To find its home position, a rotary module has an inductive sensor that must see one target per turn of an 8 mm tube, at up to 200 rpm. The tube has a flat 3.69 mm from its axis, facing away from the sensor at home, and the flat's front end forms the stop that serves as datum. The sensor's 5 mm face lies 13.0 from the axis, centred 1.7 behind the datum, and switches steel at 1 mm; the housing's wall is 5.2 behind the datum and another rotating part 0.7 ahead. The motor's encoder gives an index pulse every 12 degrees of the tube, one of them at home, and the switching edges must fall well between pulses; 800 a year, in a dry enclosure.

Steel gives an inductive sensor its full range, and 11SMnPb30 mills and taps easily, so the cam is cut from flat bar and blackened.

Its lobe reaches 12.5 mm from the axis and passes the sensor at 0.5, half the switching range. The round hub is 15 across, so elsewhere the gap is 5.5 and the sensor stays off. The lobe is 8 wide: its edges lie asin(4/12.5) = 18.7 degrees from its middle, close to midway between the pulses at 12 and 24.

At 4 mm thick, the cam covers most of the sensor's face and stays 1.2 clear of the housing's wall. The D-shaped bore fixes its angle and lets it slide only as far as the flat's end. An M2.5 set screw opposite the lobe presses on the flat and locks it there.

The part in build123d (millimetres):

```python
"""Homing cam, built along +z from its rear face; its front face, at z = CAM_T, meets the stop at the flat's end. At home its +y points to the sensor."""

from build123d import *

SIDE = 50
AXIS_Z = SIDE / 2
TUBE_D = 8
FLAT_DEPTH = 0.3  # of the flat that clocks the cam on the tube
SENSOR_TOP = 76
SENSOR_L = 38
SENSOR_GAP = 0.5
CAM_T = 4
CAM_HUB_D = 15
LOBE_W, LOBE_BLEND = 8, 4  # its edges lie midway between two index pulses
LOBE_R = SENSOR_TOP - SENSOR_L - AXIS_Z - SENSOR_GAP


def d_outline(diameter, flat, radius=0):
    """A circle cut by one flat at y = flat, which may be below the axis; its two corners may be rounded."""
    with BuildSketch() as outline:
        Circle(diameter / 2)
        with Locations((0, flat)):
            Rectangle(diameter, diameter, align=(Align.CENTER, Align.MIN if flat > 0 else Align.MAX), mode=Mode.SUBTRACT)
        if radius:
            fillet(outline.vertices().filter_by_position(Axis.Y, flat - 0.01, flat + 0.01), radius)
    return outline.sketch


CAM_FLAT_R = TUBE_D / 2 - FLAT_DEPTH


def lobe_outline():
    """The homing cam's hub with one lobe toward +y."""
    with BuildSketch() as outline:
        Circle(LOBE_R)
        Rectangle(LOBE_W, 2 * LOBE_R, align=(Align.CENTER, Align.MIN), mode=Mode.INTERSECT)
        Circle(CAM_HUB_D / 2)
        fillet(outline.vertices().filter_by_position(Axis.Y, 1, CAM_HUB_D / 2), LOBE_BLEND)
    return outline.sketch


CAM_BORE = d_outline(TUBE_D, -CAM_FLAT_R)

with BuildPart() as cam:
    extrude(lobe_outline(), CAM_T)
    extrude(CAM_BORE, CAM_T, mode=Mode.SUBTRACT)
    with Locations(Location((0, -CAM_HUB_D / 2, CAM_T / 2), (90, 0, 0))):  # M2.5 set screw
        Hole(1.25, CAM_HUB_D / 2)

result = cam.part
```
